This is the removable outer half of a clamp around a drone's landing leg. The leg is a 20 mm tube with a 1 mm wall, leaning 21 degrees with its foot outwards.

Datum: the leg's axis at the clamp's mid-height, x outwards. The inner half is fixed to the body. Its flat face lies at x -0.2 and is 36 wide and 8 high, with M2.5 threads at y ±15 that are 9 deep. Screws of 12 mm length are in stock.

In a 2 g landing the leg pushes outwards against this half with 268 N, shared by the two screws. Tightening must grip the tube yet not crush it. The piece goes on last, with the leg already in place, and comes off when a leg is changed. There are four in a frame, so 800 a year, and every gram counts.

The load is 134 N a screw, so the cap can be a thin saddle: 8 mm high like its partner, with ears 36 across and 5 thick. A 12 mm screw then reaches about 6.6 mm into the threads opposite. The holes are 2.7, for clearance.

The leaning tube decides the saddle's shape. Across 8 mm of height the tilted bore wanders 1.5 mm each way, and a ring centred on the leg would run out of wall at one edge. The 23.6 mm ring is therefore shifted 1.8 outwards, which leaves about 1.3 mm at the thinnest edge.

The clamp face stands 0.2 out from the axis. The halves close by 0.4 and then meet, which protects the tube. Radii of 1.6 join the ears to the ring.

Milled 6061, anodised.

The part in OpenSCAD (millimetres):

```openscad
// Brace cap.

$fn = 96;

M25_CLEAR = 2.7;
LEG_D = 20;
LEG_TILT = 21;
BRACE_T = 8;
BRACE_EAR_SPAN = 36;
CAP_SCREW_Y = 15;
CAP_EAR_L = 5;
CAP_RING_D = 23.6;
CAP_RING_SHIFT = 1.8;
CAP_ROOT_R = 1.6;
BRACE_GAP = 0.4;  // the halves meet before the leg is crushed

eps = 0.1;

module round_corners(r) {
    offset(r = r) offset(delta = -r)
        offset(r = -r) offset(delta = r)
            children();
}

module cap_outline() {
    back = BRACE_GAP / 2 + CAP_EAR_L;
    intersection() {
        round_corners(CAP_ROOT_R) {
            hull()
                for (x = [-CAP_RING_SHIFT, CAP_RING_SHIFT])
                    translate([x, 0]) circle(d = CAP_RING_D);
            square([2 * back, BRACE_EAR_SPAN], center = true);
        }
        translate([BRACE_GAP / 2, -BRACE_EAR_SPAN])
            square([BRACE_EAR_SPAN, 2 * BRACE_EAR_SPAN]);
    }
}

tilt = -LEG_TILT;
hole_d = M25_CLEAR;

difference() {
    linear_extrude(BRACE_T, center = true) cap_outline();
    rotate([0, tilt, 0]) cylinder(d = LEG_D, h = 2 * LEG_D, center = true);
    for (y = [-CAP_SCREW_Y, CAP_SCREW_Y])
        translate([0, y, 0]) rotate([0, 90, 0])
            cylinder(d = hole_d, h = BRACE_GAP / 2 + CAP_EAR_L + eps);
}
```
